Close the front end of a steel box tube so that mud and water stay out of it. The tube is 40 wide and 80 high, with 3 mm walls and 4 mm outer corners. Its lower corner is cut off at 45 degrees, 24 x 24, which leaves an upright opening 56 high from the top and a sloping one 34 long below it. Sprocket teeth pass at least 24 mm ahead of the end. No load acts on the closure beyond thrown stones. The tube is part of a welded and coated frame, and 200 closures are needed a year.

One folded strip closes both openings, where two flat plates would need an extra seam across the corner. It is laser-cut from 3 mm S235, the same thickness as the tube's wall, so both sides of the weld take heat alike. It uses 3 of the 24 mm ahead of the tube.

The upright is 56 high and 40 wide, with 4 mm top corners that follow the tube. A 45-degree bend of 3 mm inside radius leads to a flange 31 long. With the bend, the flange ends about 1 mm short of the slope's lower edge. The bend's radius holds the flange just under 1 mm off the tube, a gap that the weld fills.

The part in CadQuery (millimetres):

```python
"""Beam cap."""

import math

import cadquery as cq

TUBE_W = 40
TUBE_H = 80
TUBE_R = 4
CAP_T = 3
BEAM_NOSE = 24

upright = TUBE_H - BEAM_NOSE
angle = 45
length = 31


def past_bend(radius, angle, reach=0):
    """The point (x, z) at a radius and angle round the bend, then reach along the flange."""
    a = math.radians(angle)
    return (
        -CAP_T + radius * math.cos(a) - reach * math.sin(a),
        -upright - radius * math.sin(a) - reach * math.cos(a),
    )


inside, outside = CAP_T, 2 * CAP_T

# Side profile of the bent sheet, extruded across the tube
cap = (
    cq.Workplane("XZ")
    .moveTo(0, 0)
    .lineTo(CAP_T, 0)
    .lineTo(CAP_T, -upright)
    .threePointArc(past_bend(outside, angle / 2), past_bend(outside, angle))
    .lineTo(*past_bend(outside, angle, length))
    .lineTo(*past_bend(inside, angle, length))
    .lineTo(*past_bend(inside, angle))
    .threePointArc(past_bend(inside, angle / 2), (0, -upright))
    .close()
    .extrude(TUBE_W / 2, both=True)
)

# Rounded top corners
cap = cap.edges("|X").fillet(TUBE_R)

result = cap
```
